This is the fixed ring of a prosthetic wrist that is turned by hand and locked. Distances run back from its front face, on the wrist's axis.

- Holds the outer ring of a 25 × 37 × 7 mm ball bearing, front face at 4.5.
- Engages a sprung pawl on the turning hand every 10° or finer. The pawl has five teeth at 6.92°, 1.6 wide at radius 21 and 0.8 at radius 22.45. It lies from the front face to 2.8 and withdraws 2 mm inward.
- Takes a sleeve from behind, 42.4 inside and 50.9 outside, starting at 8. The sleeve's inner shoulder meets the bearing at 11.5.
- Eight radial 2.5 × 8 countersunk screws enter the sleeve at 11.5, from 22.5° in steps of 45°.
- A 56 mm forearm frame begins at 15.1.
- Clears a 9 × 3.2 side socket centred at 16.5 and at 90° on the same scale.
- Carries 80 N, either as a pull forward along the axis or crosswise, 85 ahead of the face, and 2 N m of twist.
- −5 to 50 °C, splashes; 150 a year.

The ring must keep a bearing square under 80 × 0.093 = 7.4 N m and give the pawl something to bite on. I print it solid in PETG on its front face, which puts the teeth in the plane of the layers. The shoulder behind them then hangs 4.5 inward, 3 above the bed, and needs support. That must come off clean, as the pawl passes 0.2 from this face.

There are 52 tooth spaces, so it locks every 6.9°. They are 1.6 deep and 3 long, which leaves the pawl 0.15 at its tips and 0.2 at the floor. At 2 N m the five teeth share 2 / 0.0217 = 92 N. Outside them 5.4 mm of wall remains.

A printed bore is too rough for a press fit, so the seat is bored to 36.96, which is 0.04 of interference at 20 °C. By 50 °C the PETG has outgrown the steel by about 37 × 30 × 0.00005 = 0.055, so the press is gone and the bearing relies on what holds its end faces. A shoulder 1.5 thick stops the bearing in front; the forward pull shears it at only 80 / (π × 37 × 1.5) = 0.46 MPa. The 7.4 N m is harder on it. With the press gone, the bearing leans on one side of the shoulder with up to 7400 / (π × 18.5²) = 6.9 N/mm. About 1 mm out from the root, that bends it at 6 × 6.9 × 1 / 1.5² = 18 MPa. PETG yields at roughly 45 MPa at 20 °C and 30 at 50 °C, so the shoulder holds. The seat ends 0.2 short of the bearing's back, so that the sleeve meets the bearing there and not the plastic. For the same reason the groove that takes the sleeve runs forward to 7.8, 0.2 past the sleeve's front end. With its floor at 8 there would be no gap, and a sleeve printed slightly long would stop there and leave the bearing loose endwise, with only the bore to keep it square. Behind, a skirt 2.4 thick overlaps the sleeve and takes the eight screw heads. A notch in its edge clears the side socket.

CAD program (CadQuery, mm):

```python
"""Wrist body.

The axis is X. The front face lies at x = 0, and the brief's distances run back from it toward -X. Angles count from +Z toward +Y.
"""

import math
import cadquery as cq

PLAY = 0.2  # between printed pieces
FAR_OUT = 60  # how far a cutter reaches past its work
RING_SCREW = (2.5, 8)
HEAD_RATIO = 1.9
WRIST_D, WRIST_LENGTH, FRAME_WALL = 56, 15, 2.4
WRIST_R = WRIST_D / 2
SKIRT_R = WRIST_R - FRAME_WALL
RACE_D = 37
RACE_WIDTH = 7
RACE_X = -4.5
RACE_BACK = RACE_X - RACE_WIDTH
RACE_PRESS = 0.04  # interference, on the bored seat's diameter
HUB_R, SKIRT_X = 21, -8
LOCK_TEETH = 52
LOCK_TIP_R = 21
LOCK_ROOT_R = 22.6
LOCK_THICK = 3
RING_ROWS, RING_ANGLES = (-11.5, -19), [22.5 + 45 * k for k in range(8)]
PORT_X = -16.5
PORT = (9, 3.2)
PORT_DEPTH = 8


def polar(r, angle):
    return r * math.cos(math.radians(angle)), r * math.sin(math.radians(angle))


def screw_seat(d, depth, above=2):
    """The hole for a countersunk screw whose head's top lies at z = 0."""
    head, shank = HEAD_RATIO * d / 2 + 0.1, d / 2 + 0.15
    return (
        cq.Workplane("XZ")
        .polyline([(0, above), (head, above), (head, -0.1), (shank, shank - head - 0.1), (shank, -depth), (0, -depth)])
        .close()
        .revolve(360, (0, 0), (0, 1))
    )


def lock_points():
    """Corners of the lock's tooth spaces; one of them points to +y."""
    step = 360 / LOCK_TEETH
    return [
        polar(r, 90 + (k + f) * step)
        for k in range(LOCK_TEETH)
        for r, f in ((LOCK_TIP_R, -0.34), (LOCK_ROOT_R, -0.16), (LOCK_ROOT_R, 0.16), (LOCK_TIP_R, 0.34))
    ]


# The seat's back and the groove's floor stay clear of the sleeve, so that it meets the bearing first
back, floor, seat, ledge = RACE_BACK + PLAY, SKIRT_X + PLAY, (RACE_D - RACE_PRESS) / 2, RACE_D / 2 - 2
wrist = (
    cq.Workplane("XZ")
    .polyline([
        (0, WRIST_R - 0.3),
        (-0.3, WRIST_R),
        (-WRIST_LENGTH, WRIST_R),
        (-WRIST_LENGTH, SKIRT_R),
        (floor, SKIRT_R),
        (floor, HUB_R),
        (back, HUB_R),
        (back, seat + 0.4),
        (back + 0.4, seat),
        (RACE_X, seat),
        (RACE_X, ledge),
        (0, ledge),
    ])
    .close()
    .revolve(360, (0, 0), (1, 0))
)

lock = cq.Workplane("YZ", origin=(-LOCK_THICK, 0, 0)).polyline(lock_points()).close().extrude(LOCK_THICK + 1)
wrist = wrist.cut(lock)

ring_screw = screw_seat(RING_SCREW[0], RING_SCREW[1] + 0.5).translate((RING_ROWS[0], 0, WRIST_R - 0.1))
for angle in RING_ANGLES:
    wrist = wrist.cut(ring_screw.rotate((0, 0, 0), (1, 0, 0), -angle))

port_floor = WRIST_R - PORT_DEPTH
port_pocket = (
    cq.Workplane("XY")
    .box(PORT[0] + 2 * PLAY, FAR_OUT - port_floor, PORT[1] + 2 * PLAY, centered=(True, False, True))
    .translate((PORT_X, port_floor, 0))
)
wrist = wrist.cut(port_pocket)

result = wrist
```
